Background: a vacuum pump's inlet is guarded by mesh lying on a flat ribbed frame, just above blades that turn at 27,000 rpm. Six equal pieces of mesh cover the frame; design one.

- Frame: 260.6 mm outside, opening 254 mm, with six ribs 4 mm wide that meet at the centre, 60° apart. Each piece spans from one rib to the next and is fixed to ribs and rim for good.
- An M3 screw with a head 5.7 mm across holds the frame at the outer end of each rib, on a 250 mm circle. It must stay reachable. Round each screw the frame has a lug 9 mm across, which juts into the opening.
- There is 5 mm between the frame's top and the chamber's flange.
- An M2.5 nut, 5 mm across flats, must not pass.
- Every bit of blocked area costs pumping speed.
- Chlorine and fluorides pass through.
- 2,400 pieces a year.

Open area and a stopped nut pull against each other, so I use hexagonal cells, which leave even webs. Cells 3.5 mm across flats with 0.5 mm webs leave (3.5/4)² = 77% open within the mesh, and stop the nut with room to spare.

The piece is laser-cut from 0.5 mm stainless sheet. It is a 60° sector of 129.7 mm radius. Its straight edges stop 0.3 mm short of the rib's middle, so two neighbours share one rib and each lies on 1.7 mm of it. Cells stop short of those edges and of the rim. Their corners reach 0.6 mm over the ribs, which leaves a solid strip at least 1.1 mm wide there, enough for laser spot welds.

The two outer corners are cut off by 9 mm, which clears the heads of the frame's screws.

The model, in FreeCAD:

```python
"""Inlet screen."""

import FreeCAD as App
import Part
from FreeCAD import Vector
from math import asin, cos, degrees, hypot, radians, sin, sqrt, tan

THROAT_D = 254
SCREEN_D, SCREEN_T, MESH, MESH_WEB = 260.6, 0.5, 3.5, 0.5  # stops an M2 nut
RIBS = 6
MESH_SEAM = 0.6
MESH_CORNER = 9
SCREEN_HOLES = (250, RIBS, 180 / RIBS)  # circle, n, start
LUG_D = 9


def polar(r, angle):
    return Vector(r * cos(radians(angle)), r * sin(radians(angle)), 0)


def circle_of(holes):
    circle, n, start = holes
    return [polar(circle / 2, start + 360 * i / n) for i in range(n)]


def honeycomb(pitch, radius):
    steps = range(-2 * int(radius / pitch), 2 * int(radius / pitch) + 1)
    points = [(pitch * i * sin(radians(60)), pitch * (j + i / 2)) for i in steps for j in steps]
    return [point for point in points if hypot(*point) < radius]


def mesh_centres():
    screws = circle_of(SCREEN_HOLES)
    cells = [Vector(x, y, 0) for x, y in honeycomb(MESH + MESH_WEB, (THROAT_D - MESH) / 2) if abs(y) < x * tan(radians(180 / RIBS)) - MESH]
    return [cell for cell in cells if all((screw - cell).Length > (LUG_D + MESH) / 2 + 1 for screw in screws)]


def screen_outline():
    """A sector between two ribs; its corners clear the screws."""
    r = SCREEN_D / 2 - MESH_SEAM
    half = 180 / RIBS
    seam = MESH_SEAM / 2
    apex = Vector(seam / sin(radians(half)), 0, 0)
    # ends of the corner chamfers, on the straight side and on the rim
    side = polar(sqrt(r**2 - seam**2) - MESH_CORNER, half) + polar(seam, half - 90)
    rim = polar(r, half - degrees(asin(seam / r) + MESH_CORNER / r))
    low_side, low_rim = Vector(side.x, -side.y, 0), Vector(rim.x, -rim.y, 0)
    sides = Part.makePolygon([rim, side, apex, low_side, low_rim])
    arc = Part.Arc(low_rim, Vector(r, 0, 0), rim).toShape()
    return Part.Wire(sides.Edges + [arc])


def hexagon(centre, across_flats):
    r = across_flats / 2 / cos(radians(30))
    corners = [centre + polar(r, 60 * i) for i in range(6)]
    return Part.makePolygon(corners + corners[:1])


holes = [hexagon(centre, MESH) for centre in mesh_centres()]
mesh = Part.makeFace([screen_outline()] + holes, "Part::FaceMakerBullseye")
screen = mesh.extrude(Vector(0, 0, SCREEN_T))

result = screen
Part.show(result)
```
